Design the ring that closes the top of a charcoal grill's bowl round the fire. It carries the cooking plate and the charcoal pot, and catches fat in water: at least 0.3 litre of water, plus 0.1 litre of fat.

Heights are from the bowl's rim, which is flat, 286 mm inside and 294.6 mm outside. The ring hangs there and lifts out by hand.

- Plate: 302 mm across, 0.9 mm thick, flat outside radius 141.6 mm. It lies loose just above the rim and needs centring. Fat drips mainly at radius 130 mm.
- Pot: 191 mm across below its flange, which is 219 mm across with an edge turned down by 3.2 mm. The flange's underside belongs at -4.4 mm.
- Damper: a band of 292 mm inside, reaching up to -26 mm. It needs 10 mm of free room inward.

Air passes underneath, so stay above -35 mm. Plate, food, pot and coals weigh 45 N. The outer edge is visible and gets touched. Annual quantity: 30,000.

A trough full of fat and water shouldn't have a seam, so the whole ring is one drawing in 0.61 mm stainless 304, which stands deep drawing and food contact. It is drawn, annealed, reverse drawn, pierced, polished and curled. The walls slope so that the trough opens upward.

A flat ledge lies on the bowl's rim, and the wall inside it centres the ring with about 1.4 mm of play all round. The same ledge is the plate's seat. A lip rises 3.5 mm beyond it, leaves the plate 1.7 mm of play on its diameter, and ends in a rolled edge 318 mm across.

The trough is 31 mm deep from the ledge and lies under the drip line. A step in its outer wall, 14 mm down, marks the water level: pi x (135.3² - 106²) x 17, less the corner radii, = 0.37 l. Above it, 0.16 l of fat fits before the liquid touches the pot's edge.

The inner wall ends 5 mm below the ledge in a flat seat round a 196 mm opening, where the pot hangs.

CAD program (CadQuery, mm):

```python
"""Water ring. Z = 0 is the top face of its ledge, 0.61 mm above the bowl's rim."""

import math

import cadquery as cq

RING_T = 0.61
OPENING_D, POT_SEAT = 196, -5
FILL = -14  # a step in the wall marks 0.37 l of water, and leaves 0.16 l of room for fat below the pot's edge
TROUGH = [(104, POT_SEAT, 3), (107, -31, 4), (134.5, -31, 5), (136, FILL, 2), (140.5, FILL, 2), (141, 0, 2.5)]
LIP = [(152.8, 0, 1.5), (154.5, 3.5, 2.4), (158.6, 3.5, 2.4), (158.9, 1.3, 0)]
RING = [(OPENING_D / 2, POT_SEAT, 0), *TROUGH, *LIP]
CURL_R, CURL_ANGLE = 1.5, 160  # the outer rim is rolled under


def bend(x, y, heading, radius, turn):
    """Start, middle and end of an arc, each as (x, y, heading)."""
    r = math.copysign(radius, turn)
    cx, cy = x - r * math.sin(heading), y + r * math.cos(heading)
    headings = [heading + turn * f for f in (0, 0.5, 1)]
    return [(cx + r * math.sin(h), cy - r * math.cos(h), h) for h in headings]


def top_line(corners):
    """The bends in the top face of a drawn piece, from the opening to the rim."""
    bends = []
    for (x0, y0, _), (x, y, radius), (x1, y1, _) in zip(corners, corners[1:], corners[2:]):
        heading = math.atan2(y - y0, x - x0)
        turn = math.atan2(y1 - y, x1 - x) - heading
        setback = radius * math.tan(abs(turn) / 2)
        start = (x - setback * math.cos(heading), y - setback * math.sin(heading))
        bends.append(bend(*start, heading, radius, turn))
    return bends


def curled(corners):
    """The same, with its rim rolled under."""
    (x0, y0, _), (x, y, _) = corners[-2:]
    heading = math.atan2(y - y0, x - x0)
    return top_line(corners) + [bend(x, y, heading, CURL_R, -math.radians(CURL_ANGLE))]


def drawn(start, bends, thickness):
    """A round shell of sheet that lies under that line."""

    def under(point):
        x, y, heading = point
        return x + thickness * math.sin(heading), y - thickness * math.cos(heading)

    section = cq.Workplane("XZ").moveTo(*start)
    for a, middle, b in bends:
        section = section.lineTo(*a[:2]).threePointArc(middle[:2], b[:2])
    for a, middle, b in reversed(bends):
        section = section.lineTo(*under(b)).threePointArc(under(middle), under(a))
    section = section.lineTo(start[0], start[1] - thickness).close()
    return section.revolve(360, (0, 0), (0, 1))


result = drawn(RING[0][:2], curled(RING), RING_T)
```
